A robot joint's servo board needs a carrier that takes away the losses of a 400 W motor's bridge and also holds the encoder reader. Zero is the top of three legs, 17 mm wide at radius 40 (0°, 108°, 252°), with M3 threads and two 3 mm dowels standing 3 mm up, 5.5 mm beside the last two, toward the larger angle (about 116° and 260°). Above sits the board, 63 mm across, with M3 holes at radius 28 (45°, 135°, 225°, 315°); its underside is bare only round these holes, and a soft pad, 24 × 6 × 2.5 mm, lies under its hot parts 19 mm from the axis at 90°. Below hangs the reader on M2 screws at radius 21 (87°, 207°, 327°). A 12 mm bush on the axis guides a turning tube. Leads rise at 27° outside radius 32.5, in a rubber comb 16 mm wide. The housing's bore is 90 mm. 1,000 are needed yearly.

Heat has to go from the board to three legs near the rim, so the carrier is a full disc of 6061, 89 mm across and 3 mm thick. That leaves 0.5 mm to the housing's bore.

Bare metal may touch the board only round its screws. I turn a raised ring 2 mm high and mill it down to four bosses, each 6 mm wide. Elsewhere the board is 2 mm clear, and the 2.5 mm pad is squeezed by a fifth, which gives it good contact.

The bosses are 5 mm thick in all, enough for the M3 threads. The 12 mm centre bore is held to H7 for the bush. Two dowel holes bring the reader back to the same place after a repair, so the joint keeps its zero.

A 16 mm notch at the edge takes the leads and gives the comb a wall to bond to.

The part in OpenSCAD (millimetres):

```openscad
// Large heat plate.

$fn = 96;

eps = 0.01;

BREAK = 0.3;
SLIP = 0.03;
CLEAR = 3.4;  // for M3
PIN_D = 3;
WALL = 3;
DOWEL_ASIDE = 5.5;
CABLE_NOTCH = 16;
NOTCH_CORNER = 3.5;
READER_RADIUS = 21;
READER_ANGLES = [60, 180, 300];
HEAT_FLOOR = 3;
BOSS_HEIGHT = 2;
BOSS_INSIDE = 25.5;
BOSS_WIDTH = 6;
BUSH_D = 12;
BOARD_RADIUS = 31.5;
BOARD_POSTS = 28;
BOARD_ANGLES = [45, 135, 225, 315];

d = 96;  // body
post_radius = 40;
post_angles = [0, 108, 252];
cable_angle = 27;

bore_r = d / 2 - WALL;
heat_r = bore_r - 0.5;
heat_notch_at = BOARD_RADIUS + 1;
top = HEAT_FLOOR + BOSS_HEIGHT;


// Places on a circle about z.
module ring(radius, angles) {
    for (a = angles)
        rotate([0, 0, a]) translate([radius, 0, 0]) children();
}

// A plain hole that goes through, up to a height.
module plain(d, height) {
    translate([0, 0, -eps]) cylinder(d = d, h = height + 2 * eps);
}

// The cables' way past a plate: a notch from that radius outward.
module notch(start, angle = 0) {
    rotate(angle) translate([start + 20, 0])
        offset(r = NOTCH_CORNER) offset(delta = -NOTCH_CORNER)
            square([40, CABLE_NOTCH], center = true);
}

module heat_floor() {
    rotate_extrude($fn = 240) polygon([
        [BUSH_D / 2 + BREAK, 0],
        [heat_r - BREAK, 0],
        [heat_r, BREAK],
        [heat_r, HEAT_FLOOR - BREAK],
        [heat_r - BREAK, HEAT_FLOOR],
        [BUSH_D / 2, HEAT_FLOOR],
        [BUSH_D / 2, BREAK]
    ]);
}

// The servo board lies on four bosses, which are left of the turned rim, and clear of the plate everywhere else.
module bosses() {
    root = HEAT_FLOOR - 1;  // sunk into the floor
    intersection() {
        rotate_extrude($fn = 240) polygon([
            [BOSS_INSIDE, root],
            [BOARD_RADIUS, root],
            [BOARD_RADIUS, top - BREAK],
            [BOARD_RADIUS - BREAK, top],
            [BOSS_INSIDE, top]
        ]);
        ring(0, BOARD_ANGLES)
            translate([0, -BOSS_WIDTH / 2, 0]) cube([d / 2, BOSS_WIDTH, top + 1]);
    }
}

module heat_plate() {
    // The two dowels that locate the heat plate.
    aside = DOWEL_ASIDE / post_radius * 180 / PI;

    difference() {
        union() {
            heat_floor();
            bosses();
        }
        translate([0, 0, -eps]) linear_extrude(top + 2 * eps)
            notch(heat_notch_at, cable_angle);
        ring(post_radius, post_angles) plain(CLEAR, top);
        ring(post_radius, [for (i = [1, 2]) post_angles[i] + aside]) plain(PIN_D + SLIP, top);
        // The encoders' reader hangs under the plate.
        ring(READER_RADIUS, [for (a = READER_ANGLES) cable_angle + a]) plain(2, HEAT_FLOOR);
        ring(BOARD_POSTS, BOARD_ANGLES) plain(3, top);
    }
}

heat_plate();
```
